An electric actuator for water valves turns its output at 5 rpm through this worm and a bronze wheel. It must hold its position without a brake when the power fails.
- Wheel: 40 right-hand teeth, module 2, 20°, axes 52 mm apart, throated to 10 mm from the worm's axis. Lengths run from the wheel's axis, rearward positive.
- Bearings: two angular-contact, 15 × 35 × 11, their inner ends at −36 and 36. The rear one is pressed on first; the front one waits in the housing while the worm is screwed in through the wheel.
- Driving gear: from 71.3 to 79.3, bore 12 with two flats 10 apart. It goes on last, without pressing, and must stay on.
- Cover: inner face at 86.
- Load: 100 Nm at the output, either way, with 6 Nm on the worm at 200 rpm. A stall briefly triples both.
- Grease, −28 to 60 °C.
- 2,000 a year.

The lead angle decides whether the worm holds. The axes leave a pitch diameter of 2 × 52 − 80 = 24 mm. One start of module 2 advances 6.28 mm, so the angle is atan(6.28/(π × 24)) = 4.8°, which holds while friction stays above about 0.08.

A stall pushes 300/0.04 = 7.5 kN along the worm while its flanks slide on bronze. I turn and thread it from 16MnCr5, case-harden it for a hard skin on a tough core, and polish the flanks. The bearing seats are ground after hardening: 15.01 mm at the rear for a press fit, 14.99 at the front so that it slides in.

The necks beside the thread are 18.6 mm, so that the front one passes the wheel's 20 mm throat during assembly. Behind the rear seat the shaft drops to 14.4 mm, so the bearing slides freely up to its seat.

The gear slides onto 11.96 mm with two flats. A stall's 18 Nm gives about 92 MPa there, taken as a 10 mm round. The clip's groove lies beyond the gear, where no torque passes.

The part in CadQuery (millimetres):

```python
"""Worm."""

from math import copysign, pi, radians, tan
import cadquery as cq


def land(d, z0, z1, start=0, end=0):
    """A length of one diameter in a turned outline, with chamfers."""
    return [(d - 2 * start, z0)] * bool(start) + [(d, z0 + start), (d, z1 - end)] + [(d - 2 * end, z1)] * bool(end)


PLAY = 0.3  # end play of shafts
THREAD_PLAY = 0.15
GEAR_FLOOR = 52
WORM_MODULE = 2
WORM_D = 24
WORM_THREAD = 36
WORM_LEAD = pi * WORM_MODULE  # at 4.8 degrees it locks itself
WORM_TIP, WORM_ROOT = WORM_D + 2 * WORM_MODULE, WORM_D - 2.5 * WORM_MODULE
BEARING_BORE = 15
BEARING_W = 11
WORM_SHOULDER = 36
SNUG = 0.01  # k6 in the rear bearing, g6 in the front one, which the worm slides into
GEAR_BUSH_FLANGE_T = 2
SEAT_D = 12
SEAT_FLATS = (5, -5)
SLIP = 0.04
WORM_FLATS = [x - copysign(SLIP / 2, x) for x in SEAT_FLATS]
PLANE_A = GEAR_FLOOR + GEAR_BUSH_FLANGE_T + PLAY
WHEEL_W = 8
PINION_W = 9
PLANE_B = PLANE_A + WHEEL_W
PLANE_C, GEAR_END = PLANE_B + PINION_W, PLANE_B + WHEEL_W + PINION_W
WORM = (land(BEARING_BORE - SNUG, -WORM_SHOULDER - BEARING_W, -WORM_SHOULDER, 0.5) + land(WORM_ROOT - 0.4, -WORM_SHOULDER, -WORM_THREAD / 2 - 3)
        + land(WORM_TIP, -WORM_THREAD / 2, WORM_THREAD / 2) + land(WORM_ROOT - 0.4, WORM_THREAD / 2 + 3, WORM_SHOULDER)
        + land(BEARING_BORE + SNUG, WORM_SHOULDER, GEAR_FLOOR - 3) + land(BEARING_BORE - 0.6, GEAR_FLOOR - 2, PLANE_C) + land(SEAT_D - SLIP, PLANE_C, GEAR_END + 3.5, 0, 0.4))
WORM_GROOVE = (8, GEAR_END + 0.65, 1.1)  # DIN 6799


def thread_groove(root, crest, pitch_d, lead, angle):
    """One turn of a trapezoidal thread's groove."""
    past = crest + 0.4
    root_half, past_half = [
        (lead / 2 + THREAD_PLAY + (d - pitch_d) * tan(radians(angle / 2))) / 2
        if d > pitch_d
        else (lead / 2 + THREAD_PLAY - (pitch_d - d) * tan(radians(angle / 2))) / 2
        for d in (root, past)
    ]
    return (
        cq.Workplane("XZ")
        .polyline([(root / 2, root_half), (past / 2, past_half), (past / 2, -past_half), (root / 2, -root_half)])
        .close()
        .sweep(cq.Workplane(obj=cq.Wire.makeHelix(lead, lead, pitch_d / 2)), isFrenet=True)
    )


worm = (
    cq.Workplane("XZ")
    .polyline([(0, WORM[0][1]), *[(d / 2, z) for d, z in WORM], (0, WORM[-1][1])])
    .close()
    .revolve(360, (0, 0, 0), (0, 1, 0))
)

groove_d, groove_z, groove_w = WORM_GROOVE
worm = worm.cut(
    cq.Workplane("XY", origin=(0, 0, groove_z - groove_w / 2))
    .circle(groove_d / 2 + 4)
    .circle(groove_d / 2)
    .extrude(groove_w)
)

worm = worm.cut(
    cq.Workplane("XY", origin=(0, 0, PLANE_C))
    .pushPoints([(x + copysign(3, x), 0) for x in WORM_FLATS])
    .rect(6, 14)
    .extrude(WORM[-1][1] - PLANE_C)
)

turn = thread_groove(WORM_ROOT, WORM_TIP, WORM_D, WORM_LEAD, 40)
for k in range(-4, 4):
    worm = worm.cut(turn.translate((0, 0, k * WORM_LEAD)))

result = worm
```
